Each side of a robot's housing has a service window, closed by a removable hatch. The hatch needs something behind the wall to rest on and screw to. Datum: the window's centre; x along the wall, y up.

- The wall is 2 mm aluminium 5052; the window is 131 x 80 mm with 4 mm corners.
- The hatch is 130 x 79 mm and lies in the window against this part. One M4 screw holds it, at x 0, y 19.
- A recording drive, 110 mm long and 12 mm high, is drawn out through the window. Its underside lies at y -38.
- It joins the wall before painting, and must leave the outside of the wall clean.
- 400 a year.

The part is a flat ring, laser cut from 2 mm 5052 like the wall, so the two can be spot welded. It measures 155 x 104 mm, which laps the wall by 12 mm all round for the welds.

Its opening is 121 x 75 mm. That leaves a ledge under the hatch, 4.5 mm at the ends and 2 mm above and below, and passes the 110 mm drive with 5.5 mm at each end. The drive has to be lifted half a millimetre over the sill.

The screw sits inside the opening, so a rounded tab 15 mm wide reaches down from the top edge with a 5.4 mm hole for an M4 clinch nut. Below the tab 49 mm stays open, ample for a drive 12 mm high.

The model, in CadQuery:

```python
"""Hatch frame."""

import cadquery as cq

SHELL_T = 2
WINDOW_W = 131
WINDOW_H = 80
WINDOW_R = 4
PANEL_LAP = 12  # spot-welded lap behind a window
HATCH_SCREW_Y = 19
HATCH_OPENING, HATCH_TAB = (121, 75), 15
CLINCH = {4: (5.4, 7.9, 2), 5: (6.4, 8.7, 2)}  # shank, body, height

BACKING = (WINDOW_W + 2 * PANEL_LAP, WINDOW_H + 2 * PANEL_LAP)

opening = cq.Workplane("XY").rect(*HATCH_OPENING).extrude(SHELL_T).edges("|Z").fillet(WINDOW_R)
tab = (  # a tab for the nut
    cq.Workplane("XY")
    .center(0, (HATCH_SCREW_Y + WINDOW_H / 2) / 2)
    .slot2D(WINDOW_H / 2 - HATCH_SCREW_Y + HATCH_TAB, HATCH_TAB, 90)
    .extrude(SHELL_T)
)
screw_hole = (
    cq.Workplane("XY")
    .center(0, HATCH_SCREW_Y)
    .circle(CLINCH[4][0] / 2)
    .extrude(SHELL_T)
)

frame = (
    cq.Workplane("XY")
    .rect(*BACKING)
    .extrude(SHELL_T)
    .edges("|Z")
    .fillet(WINDOW_R)
    .cut(opening)
    .union(tab)
    .cut(screw_hole)
)

result = frame
```
